A swinging lever stops a robot's base joint at both ends of its turn. This post is the lever's pivot.

- Lever: 20 mm thick, bore Ø48.2, swings 34° each way; it must not lift off.
- Seat: a flat face on a ductile iron pillar that has room for a pocket up to 80 mm deep. The iron yields at 320 MPa and must not be damaged.
- Load, square to the post and 10 mm above the seat: 74 kN at the drive's peak torque, 188 kN at most in an overrun, while the lever bends.
- Another part of the robot sweeps past: nothing may stand more than 30 mm above the seat.
- The lever is renewed after an overrun, so the post must come out again.
- Quantity: 1,500 a year.

The iron round the pocket is the weak side, so I size the spigot by its pressure. At Ø44 and 75 mm deep, 188 kN give 188,000/(44 × 75) + 6 × 188,000 × 47.5/(44 × 75²) = 273 MPa at the mouth, under the 320 allowed. At 50 mm deep it would be 444.

Some 20 mm down, 188 kN × 30 mm, less 2,070 N m borne by the iron, load the post's hollow section of 8,000 mm³ with 446 MPa. That calls for 42CrMo4, quenched and tempered, which yields at 650 MPa in this size, and not plain steel. It is turned from bar in that state and blackened.

The lever turns on Ø47.9, 21 mm long, so 20 mm of plate stays free. A Ø54 head, 5 thick, keeps it down, and the post ends 26 above the seat. One M12 screw holds the post in and carries none of the stop's load. Its head is sunk in a Ø20 counterbore, on a floor 32 mm thick, so that nothing stands proud.

The post's shoulder is narrow. Between the pocket's 0.8 mm chamfer and its own it rests on a ring from Ø45.6 to Ø46.9, which is 94 mm² of iron. A class 12.9 screw at full torque, some 70 kN, would press that ring with 740 MPa and dent it. So the screw gets thread lock and only 40 N m, which gives about 20 kN and 210 MPa.

CAD program (FreeCAD, mm):

```python
"""Lever post."""

import FreeCAD as App
import Part
from FreeCAD import Vector

PLAY = 0.04  # off a spigot's diameter
CLEAR = {3: 3.4, 4: 4.5, 5: 5.5, 6: 6.6, 8: 9, 10: 11, 12: 13.5, 16: 17.5}
EDGE = 0.5

LEVER_SPIGOT = (44, 75)
POST_FLOOR = 32  # under the head of the screw that keeps a post in

start, shoulder, collar, end = -LEVER_SPIGOT[1], 0, 21, 26
spigot_r = (LEVER_SPIGOT[0] - PLAY) / 2
shoulder_r = 47.9 / 2
collar_r = 54 / 2
bore_r = CLEAR[12] / 2
counterbore_r = 20 / 2
floor = start + POST_FLOOR

# (radius, z) around the half section, with its edges chamfered
profile = [
    # outside, upward
    (spigot_r - EDGE, start),
    (spigot_r, start + EDGE),
    (spigot_r, shoulder),
    (shoulder_r - EDGE, shoulder),
    (shoulder_r, shoulder + EDGE),
    (shoulder_r, collar),
    (collar_r - EDGE, collar),
    (collar_r, collar + EDGE),
    (collar_r, end - EDGE),
    (collar_r - EDGE, end),
    # counterbore and bore, downward
    (counterbore_r, end),
    (counterbore_r, floor),
    (bore_r, floor),
    (bore_r, start + EDGE),
    (bore_r + EDGE, start),
]
points = [Vector(r, 0, z) for r, z in profile]
section = Part.Face(Part.makePolygon(points + points[:1]))

result = section.revolve(Vector(0, 0, 0), Vector(0, 0, 1), 360)
Part.show(result)
```
